Design the piece that holds a pressure gauge's sensor in its housing, carries the trip board and screens the signal board from the sensor. Origin: centre of the sensor's end face; x into the sensor, y across, z up; mm.

- Sensor: 38 diameter, to x = 29.6. On its face: a 6.35 tube at the centre, 5.5 flanges at (±7.8, −4.5), M2.5 threads at (±6.5, 8) and (0, −13) for the signal board's studs.
- Housing: two pillar faces, milled square to x at a depth to suit you, y = ±22.3 to ±28.9, z = −4.8 to 7.5; M2.5 threads at (±25, 3.5). Lower down the pillars stand proud beyond y = ±21. Walls: y = ±25.5 at z = 17.
- Trip board: underside z = 20.6, M2.5 screws at x = 22, y = ±18.5.
- Tubes: mouths at x = ±60.35, 0.175 radial play in the housing's ends at x = ±35. Either mouth takes 100 N sideways.

Indoors; 3,000 yearly.

The tubes must leave the housing centred, and 1° of tilt moves them 0.6 mm at its ends, where they have 0.175 mm. So no bend lies between sensor and pillars: one flat web touches both.

It is 1.5 mm DC01 sheet, laser cut, bent once and zinc plated. The signal board's studs clamp it to the sensor. Its 3.3 mm pillar holes let M2.5 screws float 0.4 mm, so the tubes can be centred before tightening. A 100 N pull across a mouth gives 100 × 60.35 / 50 = 121 N at each pillar. The wings' twist under an upward pull is to be tested.

The web also serves as the screen, with 6.5 mm holes round the flanges. Below the wings it narrows to 39 mm to pass between the pillars.

Two ears carry the trip board on clinch standoffs, 6 mm from the edges. A single flap would hit the sensor's crown; the ears pass beside it with 1 mm to spare. The cut between them ends 2 mm below the bend, which keeps its corners out of it.

The part in FreeCAD (millimetres):

```python
"""Capsule mount. A web that shields the signal board from the capsule, two wings for the pillars and two ears for the trip board."""

import FreeCAD as App
import Part
from FreeCAD import Vector
from math import cos, radians, sin

LENGTH, HEIGHT = 69.9, 62.9
CORNER_Y = 37.6
RIM_H = 1.45
WALL = 1.6
ROOF = HEIGHT / 2 - RIM_H
CEILING = ROOF - WALL
PLUG_H = 6.2
CAPSULE_D = 38
FEED_R = 9
FEED_ANGLES = (210, 330)
STUDS = [(6.5, 8), (-6.5, 8), (0, -13)]
LID_X = 0  # the sensor's end face
SHEET_T, BEND_R = 1.5, 1.5
M25_CLEAR = 2.9
CLINCH_D, CLINCH_L = 4.2, 5
BOARD_T = 1.6
EAR_X, EAR_Y, EAR_W = 22, 18.5, 12
TUBE_CLEAR, FEED_CLEAR = 8, 6.5
TRIP_Z = CEILING - PLUG_H - BOARD_T
EAR_Z = TRIP_Z - CLINCH_L
EAR_ROOT = EAR_Z - BEND_R - 2
WING_Y = 28.5
WING_Z = -4
MOUNT_Y = 25
MOUNT_Z = 3.5
FLOAT_HOLE = 3.3
PILLAR_Y = 22
PILLAR_Z = 7.5


def polar(r, angle):
    return r * cos(radians(angle)), r * sin(radians(angle))


EARS = [(EAR_X, side * EAR_Y) for side in (-1, 1)]
MOUNT_SCREWS = [(side * MOUNT_Y, MOUNT_Z) for side in (-1, 1)]
FEEDS = [polar(FEED_R, angle) for angle in FEED_ANGLES]
WEB_HOLES = [(TUBE_CLEAR, [(0, 0)]), (FEED_CLEAR, FEEDS), (M25_CLEAR, STUDS), (FLOAT_HOLE, MOUNT_SCREWS)]


def prism(points, direction):
    return Part.Face(Part.makePolygon(points + points[:1])).extrude(direction)


def folded(points, width, thickness, radius):
    """A strip of sheet along its middle line, up from the foot and out to the tip."""
    (foot_x, foot_z), (bend_x, bend_z), (tip_x, tip_z) = points
    t = thickness / 2
    outside, inside = (bend_x - t, bend_z + t), (bend_x + t, bend_z - t)
    outline = [(foot_x - t, foot_z), outside, (tip_x, tip_z + t), (tip_x, tip_z - t), inside, (foot_x + t, foot_z)]
    strip = prism([Vector(x, -width / 2, z) for x, z in outline], Vector(0, width, 0))
    for (x, z), r in [(outside, radius + thickness), (inside, radius)]:
        bend = [e for e in strip.Edges if e.CenterOfMass.distanceToPoint(Vector(x, 0, z)) < 1e-3]
        strip = strip.makeFillet(r, bend)
    return strip


def mount_outline(top):
    """Seen along the tubes, with the ears standing up to that height."""
    skirt, outer, inner = PILLAR_Y - 2.5, EAR_Y + EAR_W / 2, EAR_Y - EAR_W / 2
    side = [(skirt, -CAPSULE_D / 2), (skirt, WING_Z), (WING_Y, WING_Z), (WING_Y, PILLAR_Z), (outer, PILLAR_Z), (outer, top), (inner, top), (inner, EAR_ROOT)]
    return side + [(-y, z) for y, z in reversed(side)]


web, ear = LID_X - SHEET_T / 2, EAR_Z + SHEET_T / 2
sheet = folded([(web, -HEIGHT), (web, ear), (EAR_X + EAR_W / 2, ear)], 2 * CORNER_Y, SHEET_T, BEND_R)

plan = prism([Vector(-LENGTH, y, z) for y, z in mount_outline(HEIGHT)], Vector(2 * LENGTH, 0, 0))
plan = plan.makeFillet(BEND_R, [e for e in plan.Edges if e.BoundBox.XLength > LENGTH])

holes = [
    Part.makeCylinder(d / 2, 2 * LENGTH, Vector(-LENGTH, y, z), Vector(1, 0, 0))
    for d, places in WEB_HOLES
    for y, z in places
]
holes += [Part.makeCylinder(CLINCH_D / 2, 2 * SHEET_T, Vector(x, y, ear - SHEET_T)) for x, y in EARS]

result = sheet.common(plan).cut(holes)
Part.show(result)
```
